This part joins a landing leg to the underside of a drone's hub plate. Datum is the point where the leg's axis meets that face, x outboard. The leg is a 25 mm carbon tube, leaning outward by 17° as it goes down. Its top end lies 12.3 mm along the axis, with a 3.4 mm cross hole at 34 mm, in the plane of the lean. The plate, 2 mm thick, has M3 threaded posts above it at (4, ±19) and (-21, 0). A 2.4 mm housing wall lies 2 mm below the plate, with an opening from x = -26 to 9 and y = ±23.5; its outboard edge must be held up from below. In a hard landing the ground pushes up with 400 N, 488 mm down the leg. A broken leg must be replaceable. We need 1,200 a year.

At the plate the landing brings 400 N x 0.143 m = 57 N·m, which tries to lever the socket off by its inboard side. That is why the single inboard screw matters most: it pulls about 1.85 kN, so it stands as far from the outboard edge of the seat as the posts allow.

The socket is milled from a 6061 block, with the slanted seat cut on an angle plate. A 30 mm barrel holds the leg in a 25.1 mm bore for 36 mm, 1.4 diameters, and one M3 cross bolt keeps it in, so this end of the leg needs no glue. The flange has three ears. Each screw bears 4 mm below the plate, the outboard two in wells and the inboard one on an open step, so that head and key pass the barrel.

Outboard of x = 8 the seat steps down by 4.4 mm, which is the 2 mm gap plus the 2.4 mm wall. The housing's edge rests on that step.

CAD program (CadQuery, mm):

```python
"""Leg socket. Origin at the datum, z up along the leg's axis: the plate's face lies 17° off XY."""

from math import cos, hypot, radians, sin
import cadquery as cq

ARM_Z = 510                     # plane of the arms above the floor
GLUE_PLAY = 0.1                 # play of the leg in its bore, on the diameter; no glue here
LEAD_IN = 0.5
M3_CLEAR = 3.4
LEG_D, LEG_L = 25, 463
PLATE_T, PLATE_GAP = 2, 50
PLATE_FACE = PLATE_GAP / 2 + PLATE_T
WALL = 2.4
LEAN = 17
SLEEVE_D = 32
SKID_Z = SLEEVE_D / 2
FITTING_D = 30                  # outside of the barrel
TEE_FLOOR = 13
SPOT_D, SPOT_SPAN = 8, 28       # spot faces of the cross bolts
LEG_SOCKET_L, LEG_SOCKET_BOLT, LEG_SOCKET_FLANGE = 48, 34, 9
LEG_SCREWS, LEG_EAR = [(4, 19), (-21, 0), (4, -19)], 4      # from below, through the plate into its posts; place in the plate's plane
LEG_SCREW_SEAT, LEG_SCREW_WELL, LEG_EAR_ROOT, LEG_EAR_STEP = 4, 6, 6.5, -17
LEG_SEAL_GAP = 2
LEG_SOCKET_STEP = (8, LEG_SEAL_GAP + WALL)      # start and depth of the step that holds up the housing's edge
LEG_SPAN = (ARM_Z - PLATE_FACE - SKID_Z) / cos(radians(LEAN))       # skid axis to lower plate, along the leg
LEG_SOCKET_FLOOR = LEG_SPAN - TEE_FLOOR - LEG_L


def mirrored(half):
    """A closed outline from its half on the +y side."""
    return [*half, *[(x, -y) for x, y in reversed(half)]]


def cross_bolt_hole(z):
    """A clear hole along x with a spot face on each side."""
    hole = cq.Workplane("YZ", origin=(-FITTING_D / 2, 0, 0)).circle(M3_CLEAR / 2).extrude(FITTING_D)
    for side in ("YZ", "ZY"):
        hole = hole.union(
            cq.Workplane(side).workplane(offset=SPOT_SPAN / 2).circle(SPOT_D / 2).extrude(FITTING_D - SPOT_SPAN)
        )
    return hole.translate((0, 0, z))


def leg_flange():
    lean = radians(LEAN)
    (x0, y0), (x1, _) = LEG_SCREWS[:2]
    x0, x1, y0 = x0 * cos(lean) + LEG_EAR, x1 * cos(lean) - LEG_EAR, y0 + LEG_EAR
    base = cq.Workplane("XY").workplane(offset=-LEG_SOCKET_FLANGE)
    barrel = base.circle(FITTING_D / 2).extrude(2 * LEG_SOCKET_FLANGE)
    return (
        cq.Workplane("XY")
        .workplane(offset=-LEG_SOCKET_FLANGE)
        .polyline(mirrored([(x0, y0), (x0 - 2 * LEG_EAR - 1, y0), (x1, LEG_EAR)]))
        .close()
        .extrude(2 * LEG_SOCKET_FLANGE)
        .edges("|Z")
        .fillet(LEG_EAR)
        .union(barrel)
        .edges("|Z")
        .filter(lambda e: abs(hypot(e.Center().x, e.Center().y) - FITTING_D / 2) < 0.01 and abs(e.Center().y) > 1)
        .fillet(LEG_EAR_ROOT)
    )


LEG_SOCKET_FACE = cq.Plane(             # bears on the lower plate
    origin=(0, 0, 0),
    xDir=(cos(radians(LEAN)), 0, -sin(radians(LEAN))),
    normal=(sin(radians(LEAN)), 0, cos(radians(LEAN))),
)


def on_face(offset=0):
    """A workplane parallel to the face that bears on the plate."""
    return cq.Workplane(LEG_SOCKET_FACE).workplane(offset=offset)


socket = (
    cq.Workplane("XY")
    .circle(FITTING_D / 2)
    .extrude(-LEG_SOCKET_L)
    .union(leg_flange())
    .cut(on_face().rect(4 * FITTING_D, 4 * FITTING_D).extrude(FITTING_D))
)

# bore for the leg, from below
socket = socket.copyWorkplane(cq.Workplane("YX").workplane(offset=LEG_SOCKET_L)).cskHole(
    LEG_D + GLUE_PLAY, LEG_D + GLUE_PLAY + 2 * LEAD_IN, 90, LEG_SOCKET_L - LEG_SOCKET_FLOOR
)

# the housing's edge rests on this step
socket = socket.cut(
    on_face()
    .moveTo(LEG_SOCKET_STEP[0] + FITTING_D / 2, 0)
    .rect(FITTING_D, 2 * FITTING_D)
    .extrude(-LEG_SOCKET_STEP[1])
)

# the inboard screw's seat
socket = socket.cut(
    on_face(-LEG_SCREW_SEAT)
    .moveTo(LEG_EAR_STEP - FITTING_D / 2, 0)
    .rect(FITTING_D, 2 * FITTING_D)
    .extrude(-2 * LEG_SOCKET_FLANGE)
)

# screw holes and the wells below them
socket = socket.cut(
    on_face(-LEG_SCREW_SEAT).pushPoints(LEG_SCREWS).circle(M3_CLEAR / 2).extrude(2 * LEG_SCREW_SEAT)
).cut(
    on_face(-LEG_SCREW_SEAT).pushPoints(LEG_SCREWS).circle(LEG_SCREW_WELL / 2).extrude(-2 * LEG_SOCKET_FLANGE)
)

result = socket.cut(cross_bolt_hole(-LEG_SOCKET_BOLT))
```
